Please design the small pulley of a pool cleaner's short belt. The shaft turns at 64 rpm, and a 30-tooth pulley 155.9 mm away should turn at about 38 rpm. The belt is T5, 10 mm wide and 430 mm long, and pulls up to 140 N.

All lengths run outward from the shaft's shoulder. There the shaft becomes a hexagon, 8 mm across flats and 12 mm long. The belt runs between 1.75 and 11.75 mm. A plastic bush ends just inside the shoulder, and the pulley's inner face runs against it.

A 33 mm end plate is screwed to the shaft's end and guides the belt's outer edge. On its inside is a ring, 18.3 to 21.3 mm across and 1.2 mm deep, with six slots 1.6 mm wide; the pulley must turn the plate through these. The belt goes on before the plate. Everything runs in water. Yearly need: 60,000.

Eighteen teeth give 64 × 18/30 = 38.4 rpm. About eight of them are in mesh, so each carries some 18 N. Acetal bears that, runs in water and slides on the bush, and a mould forms the teeth at no extra cost.

The toothed row is 10.5 mm wide for the 10 mm belt. Only the inner flange, 33 mm across and 1.5 mm thick, is part of the pulley. The outer side stays open, so the belt slides on and the teeth draw out of the mould.

A solid body would be thick and sink. A 21.6 mm pocket leaves a toothed rim and a 14 mm hub, joined by six 1.6 mm ribs. The same ribs fit the end plate's slots and turn it.

The hexagon bore tapers from 8.35 mm outside to 8.1 mm at the inner end, where it fits the shaft most closely. A flared mouth there helps it on. Overall length is 12 mm, equal to the hexagon.

The model, in CadQuery:

```python
"""Drive pulley. Levels run outward from the middle of the pool cleaner; the shaft's shoulder is at 194."""

import math
import cadquery as cq

RIB = 1.6
DRAFT = 1.0
FINE = 0.6
ROLLER_Y = 156
ROLLER_Z = 48
DRIVE_Y, DRIVE_Z = 0.4, 57.5  # the short belt's path is 432.4; less play and draft, that stretches it 0.2%
SHORT_PITCH = 5
DRIVE_TEETH = 18
TOOTH = {10: (0.93, 2.5, 5.3, 2.0), 5: (0.42, 1.2, 2.65, 1.0)}  # DIN 7721: pitch line over the land, tooth height, root width, back
SHAFT_HEX = 8
DRIVE_ROW, DRIVE_FLANGE_D, DRIVE_FLANGE_T = (195.5, 206), 33, 1.5
DRIVE_POCKET_D = 21.6
SHAFT_STEP = DRIVE_ROW[0] - DRIVE_FLANGE_T


def tan(degrees):
    return math.tan(math.radians(degrees))


def hexagon(across):
    r = across / 2 / math.cos(math.radians(30))
    return [(r * math.cos(math.radians(a)), r * math.sin(math.radians(a))) for a in range(0, 360, 60)]


def land_r(pitch, teeth):
    return pitch * teeth / (2 * math.pi) - TOOTH[pitch][0]


def toothed(pitch, teeth, start=0):
    """A timing pulley's outline."""
    r, (_, high, root, _) = land_r(pitch, teeth), TOOTH[pitch]
    half, deep = root / 2 + 0.06 * pitch, high + 0.15
    gap = [
        (0.5, -half - 0.2),
        (0.5, half + 0.2),
        (-deep, half - deep * tan(25)),
        (-deep, deep * tan(25) - half),
        (0.5, -half - 0.2),
    ]
    spots = [
        cq.Location((0, 0, 0), (0, 0, 1), start + i * 360 / teeth) * cq.Location((r, 0, 0))
        for i in range(teeth)
    ]
    return cq.Sketch().circle(r).push(spots).polygon(gap, mode="s").reset()


SHORT_LEAN = math.degrees(math.atan2(ROLLER_Z - DRIVE_Z, ROLLER_Y - DRIVE_Y))
DRIVE_RIBS = (6, 5.5, DRIVE_POCKET_D / 2 + 0.7, RIB)

count, r0, r1, w = DRIVE_RIBS
height = DRIVE_ROW[1] - DRIVE_ROW[0]
shoulder = cq.Workplane("XY", origin=(0, 0, SHAFT_STEP))
base = cq.Workplane("XY", origin=(0, 0, DRIVE_ROW[0]))
top = cq.Workplane("XY", origin=(0, 0, DRIVE_ROW[1]))

# flange and toothed rim
pulley = base.circle(DRIVE_FLANGE_D / 2).extrude(-DRIVE_FLANGE_T, taper=DRAFT)
pulley = pulley.union(
    base.placeSketch(toothed(SHORT_PITCH, DRIVE_TEETH, 180 + SHORT_LEAN)).extrude(height, taper=FINE)
)

# pocket
pulley = pulley.cut(top.circle(DRIVE_POCKET_D / 2).extrude(1 - height, taper=FINE))

# hub and ribs
pulley = pulley.union(base.circle(14 / 2).extrude(height, taper=FINE))
pulley = pulley.union(
    base.polarArray((r0 + r1) / 2, 0, 360, count).rect(r1 - r0, w).extrude(height - 0.2, taper=FINE)
)

# hexagonal bore with a lead-in
pulley = pulley.cut(
    top.polyline(hexagon(SHAFT_HEX + 0.35)).close().extrude(SHAFT_STEP - DRIVE_ROW[1], taper=0.55)
)
pulley = pulley.cut(shoulder.polyline(hexagon(SHAFT_HEX + 1)).close().extrude(0.8, taper=30))

result = pulley
```
